Eight lead-acid blocks stand in a steel tray on a moving cart, and they must not wander. Design what keeps their feet in place.

From the tray's centre, the blocks stand at ±99 mm across and at ±136 and ±408 mm along. Each is 180 x 260 mm and weighs 31 kg; allow 2 mm on every side for tolerance and swelling. The tray's floor is 410 x 1,144 mm inside, with a 6 mm radius where its walls fold up. Three M10 rods rise through the floor on the centre line, at 0 and ±553 mm.

A 6 mm foam layer will be glued on top to take up the play. A knock may push a block sideways with its own weight. Acid mist is possible. One per cart, 60 a year.

Separate stops would mean many small welds in the tray. One loose grid does it all: a single S235 plate, laser-cut with eight windows of 184 x 264 mm, which gives each block its 2 mm all round.

The rods already pass through the tray, so they locate the grid too, in three 11 mm holes. The outline is 398 x 1,132 mm, which leaves about 6 mm to the tray's walls, so the plate lies flat inside the folds.

The thinnest bars, along both sides and between neighbours along the tray, are 8 mm wide. A block pushing with 304 N over 264 mm bends a side bar with 10 N m; at 7.94 mm thick that is 118 MPa. The middle rod's hole falls where the bars cross, and the windows' 6 mm corners leave almost 5 mm of steel round it. Powder coat guards against the acid.

The part in FreeCAD (millimetres):

```python
"""Battery grid. Lies on the tray's floor, located by the tie rods, with a window for each block that leaves room for its tolerance and swelling."""

import FreeCAD as App
import Part
from FreeCAD import Vector

SIDES = (-1, 1)  # the two columns of blocks, on either side of the tray's centre line
FLAT_T = 7.94
CLEAR = {4: 4.5, 5: 5.5, 6: 6.6, 8: 9, 10: 11, 12: 13.5, 16: 17.5, 20: 22}  # clearance holes
BLOCK = (180, 260, 245)
BLOCK_GAP = (18, 12)
TRAY_W = 420
TRAY_L = 1154
TIE_BOLT_PITCH = 553
GRID_INSET = 11
GRID_PLAY = 4


def flat(width, height, thick, corner, holes=()):
    """A rectangular plate on z = 0, with round holes (diameter, places)."""
    plate = Part.makeBox(width, height, thick, Vector(-width / 2, -height / 2, 0))
    uprights = [e for e in plate.Edges if e.BoundBox.ZLength > thick / 2]
    plate = plate.makeFillet(corner, uprights)
    for d, places in holes:
        for x, y in places:
            plate = plate.cut(Part.makeCylinder(d / 2, thick, Vector(x, y, 0)))
    return plate


TIE_BOLTS = [(0, k * TIE_BOLT_PITCH) for k in (-1, 0, 1)]
BLOCK_PLACES = [(k * (BLOCK[0] + BLOCK_GAP[0]) / 2, (row - 1.5) * (BLOCK[1] + BLOCK_GAP[1])) for k in SIDES for row in range(4)]
play = GRID_PLAY
thick = FLAT_T

frame = flat(TRAY_W - 2 * GRID_INSET, TRAY_L - 2 * GRID_INSET, thick, 4, [(CLEAR[10], TIE_BOLTS)])
window = flat(BLOCK[0] + play, BLOCK[1] + play, thick, 6)
for x, y in BLOCK_PLACES:
    frame = frame.cut(window.translated(Vector(x, y, 0)))

result = frame
Part.show(result)
```
